This is the top and front of a removable hood over a diesel engine on a tracked robot. One person at each side must be able to lift the whole hood straight up, by hand.

Measure y forward from the cabinet's bulkhead, z from the deck. The cabinet roof's lip ends at y = 3, and its top is at z = 777. Side plates, 3 mm thick, close the hood with their outer faces at x = ±490. A lagged silencer, 144 mm across, lies crosswise at y = 275, z = 675. In front, a moving carriage comes back to y = 725.

Two hose plates stand on the deck at y = 690, x = ±330, each 100 wide and 200 high, and they stay behind when the hood lifts. Oil and fuel are filled through caps, 72 mm across, at (115, 100) and (-375, 100). A beacon with an M12 stud stands at (381, 68). Rain, grit, engine heat; 25 a year.

Hand lifting settles the material. This sheet weighs about 10 kg in 3 mm aluminium and would weigh 29 kg in steel, before the side plates and fittings.

I fold it from one 5052 blank, 974 wide, so that it fits between the side plates, which are welded to its edges. It starts at y = 4, leaving 1 mm to the roof's lip. It runs level to y = 260, slopes down to z = 640 at y = 690 and drops to the deck. The slope sheds water and still clears the silencer, and the front stays 35 mm from the carriage.

The hose plates get cut-outs 104 wide and 202 high. These are open at the bottom, so the hood rises past the hoses without undoing them.

Two 130 mm holes give a hand room around the filler caps; rubber covers close them. The bow handles bolt to the slope at x = ±300, one for each person.

CAD program (OpenSCAD, mm):

```openscad
// Engine cover. Of aluminium, so that it is lifted off by hand: about 21 kg with its side plates, steel grilles and fittings.

$fn = 96;
eps = 0.01;

SIDES = [1, -1];  // right, left
SHEET = 3;
BEND_R = 3;
CLEAR_8 = 9;
CLEAR_12 = 13.5;
HOUSING_W = 980;
HOUSING_H = 777;
COVER_L = 690;
COVER_FLAT = 260;
COVER_FRONT_H = 640;
// in the cover's top and on its slope
FILLER_HOLE = 130;
HANDLE_X = 300;
HANDLE_RUN = 150;
HANDLE_SCREWS = [[0, -60], [0, 60]];
AMBER_AT = [381, 68];
MANIFOLD_X = 330;
MANIFOLD_W = 100;
MANIFOLD_H = 200;
TANK_X = 245;
TANK_GAP = 10;
TANK_FILLER = [-130, 90];
FILLERS = [for (s = SIDES) [s * TANK_X + TANK_FILLER.x, TANK_GAP + TANK_FILLER.y]];

COVER_BACK = SHEET + 1;
COVER_SLOPE = atan2(HOUSING_H - COVER_FRONT_H, COVER_L - COVER_FLAT);

// The cover's outside, rounded at its bends and run on past the sheet's two ends.
module cover_outside(past = 50) {
    r = BEND_R + SHEET;
    offset(r = r) offset(delta = -r)
        polygon([
            [-past, HOUSING_H],
            [COVER_FLAT, HOUSING_H],
            [COVER_L, COVER_FRONT_H],
            [COVER_L, -past],
            [-past, -past]
        ]);
}

// The section of the folded sheet, y to the right and z up.
module cover_section() {
    intersection() {
        difference() {
            cover_outside();
            offset(delta = -SHEET) cover_outside();
        }
        translate([COVER_BACK, 0]) square([COVER_L, HOUSING_H + 1]);
    }
}

// Holes down through a sheet whose outside is at z = 0.
module bores(d, points) {
    for (p = points)
        translate([p.x, p.y, -SHEET - eps])
            cylinder(d = d, h = SHEET + 2 * eps);
}

// A place on the outside of the slope; y points down it and z outward.
module handle_seat(side) {
    translate([0, COVER_FLAT, HOUSING_H])
        rotate([-COVER_SLOPE, 0, 0])
            translate([side * HANDLE_X, HANDLE_RUN, 0])
                children();
}

module cover() {
    difference() {
        rotate([90, 0, 90])
            linear_extrude(HOUSING_W - 2 * SHEET, center = true)
                cover_section();

        for (side = SIDES) {
            translate([side * MANIFOLD_X - MANIFOLD_W / 2 - 2, COVER_L - SHEET - eps, -eps])
                cube([MANIFOLD_W + 4, SHEET + 2 * eps, MANIFOLD_H + 2 + eps]);
            handle_seat(side) bores(CLEAR_8, HANDLE_SCREWS);
        }

        translate([0, 0, HOUSING_H]) {
            bores(CLEAR_12, [AMBER_AT]);
            bores(FILLER_HOLE, FILLERS);
        }
    }
}

cover();
```
